- Holds a drone's battery socket on the roof of its electronics box and keeps rain and spray out where the leads enter.
- Datum: the socket's back, middle, on the roof; x toward the plug, z up.
- Socket: 32 mm wide, 16 high, 22 long, with an upright groove in each side at x = 5, 2 mm wide and 1.2 deep. Its two long edges at y = -16 are cut by 2.4 mm.
- Leads: two, 8 mm thick, 16 mm apart, leaving the back and turning down.
- Roof: 1.2 mm metal, with an opening of 22.4 x 32.4 mm centred at x = -18, and M3 nuts at (4, ±23).
- Room: a hatch begins at x = -35; a 12 mm rubber plug is centred at (-3.4, 32.5).
- Pulling the plug: up to 100 N. 22.2 V.
- One per aircraft, 120 a year.

The piece must insulate, grip a socket and roof a hole, with hollows that open from below and in front. Printing in PA12 makes that without a mould, and 120 a year would not repay one.

Two ribs, 1.6 mm thick, enter the socket's grooves by 1 mm. Over 16.2 mm of height they offer 52 mm² in shear, so a 100 N pull gives about 2 MPa. When the plug is pushed in, the socket rests against a shoulder 1.5 mm wide on each side, where the hollow narrows to 29 mm.

The walls round the socket are 2.2 mm thick, and the roof slopes down at the back to shed water. It ends at x = -32, 3 mm before the hatch. A lip 1.5 mm thick lines the metal opening and reaches 2.5 mm down, so the leads cannot chafe on its edge. Two 3 mm thick ears take the screws and pass the rubber plug by 1 mm.

Hood and socket are bedded in neutral-cure silicone, which does not corrode the contacts. A dry foot would let water creep under it, with only 2.2 mm of land beside the opening, and the socket's cut edges leave gaps of up to 2.4 mm that lead in from the front. Before the hood is screwed down, a 2 mm bead is laid under its foot, round both screw holes, and across under the socket at the hood's front, so that the ring is closed. Then the gap round the socket is filled with the same at the hood's front. What squeezes out is wiped off, so that it bonds neither the hatch nor the rubber plug. To change the socket, the silicone is cut and laid afresh.

The model, in FreeCAD:

```python
"""Socket hood. It holds the main socket by its grooves, and roofs over the leads' way into the frame.
Hood and socket are bedded on the roof in neutral-cure silicone, which also fills the gap round the socket at the front."""

import FreeCAD as App
import Part
from FreeCAD import Vector

CLEAR = {2.5: 2.9, 3: 3.4, 4: 4.5, 5: 5.5}
QS10 = (32, 16)
QS10_GROOVE = (5, 2, 1.2)
HOOD_BACK, HOOD_FRONT, HOOD_WALL, HOOD_PLAY, HOOD_EAR = -32, 10, 2.2, 0.2, (4, 23, 3)  # ear: place and height
HOOD_WAY, HOOD_LIP = (-18, 19, 29), (1.5, 2.5)  # the leads' way through the roof: middle, length, width; the lip that lines it


def prism(points, width):
    """A profile of (x, z) points, extruded along y to the same width each side of the middle."""
    corners = [Vector(x, -width / 2, z) for x, z in points]
    return Part.Face(Part.makePolygon(corners + corners[:1])).extrude(Vector(0, width, 0))


def hood_way(grown):
    length, width = HOOD_WAY[1] + 2 * grown, HOOD_WAY[2] + 2 * grown
    way = Part.makeBox(length, width, HOOD_LIP[1], Vector(HOOD_WAY[0] - length / 2, -width / 2, -HOOD_LIP[1]))
    return way.makeFillet(1 + grown, [e for e in way.Edges if e.BoundBox.ZLength > 1])


def slot(x, y, r, height):
    """A slot along y, with its end centres at -y and y."""
    edges = [
        Part.LineSegment(Vector(x + r, -y, 0), Vector(x + r, y, 0)).toShape(),
        Part.Arc(Vector(x + r, y, 0), Vector(x, y + r, 0), Vector(x - r, y, 0)).toShape(),
        Part.LineSegment(Vector(x - r, y, 0), Vector(x - r, -y, 0)).toShape(),
        Part.Arc(Vector(x - r, -y, 0), Vector(x, -y - r, 0), Vector(x + r, -y, 0)).toShape(),
    ]
    return Part.Face(Part.Wire(edges)).extrude(Vector(0, 0, height))


half, high, (at, wide, deep) = QS10[0] / 2 + HOOD_PLAY, QS10[1] + HOOD_PLAY, QS10_GROOVE
way_back, knee = HOOD_WAY[0] - HOOD_WAY[1] / 2, HOOD_BACK + 20

hood = prism([(HOOD_BACK, 0), (HOOD_FRONT, 0), (HOOD_FRONT, high + HOOD_WALL), (knee, high + HOOD_WALL), (HOOD_BACK, 5)],
             2 * (half + HOOD_WALL))
hood = hood.makeFillet(4, [e for e in hood.Edges
                           if e.BoundBox.YLength > 1 and e.CenterOfMass.x < -1 and e.CenterOfMass.z > 1])
hood = hood.fuse(slot(HOOD_EAR[0], HOOD_EAR[1], 5, HOOD_EAR[2])).removeSplitter()
hood = hood.fuse(hood_way(HOOD_LIP[0]).cut(hood_way(0))).removeSplitter()

hood = hood.cut(prism([(way_back, 0), (0, 0), (0, high), (knee + 1, high), (way_back, 5)], HOOD_WAY[2]))

socket = Part.makeBox(HOOD_FRONT, 2 * half, high, Vector(0, -half, 0))
tongue = wide - 2 * HOOD_PLAY
for y in (-half, half):
    socket = socket.cut(Part.makeBox(tongue, 2 * deep, high, Vector(at - tongue / 2, y - deep, 0)))
hood = hood.cut(socket)

for s in (-1, 1):
    hood = hood.cut(Part.makeCylinder(CLEAR[3] / 2, HOOD_EAR[2], Vector(HOOD_EAR[0], s * HOOD_EAR[1], 0)))

result = hood.removeSplitter()
Part.show(result)
```
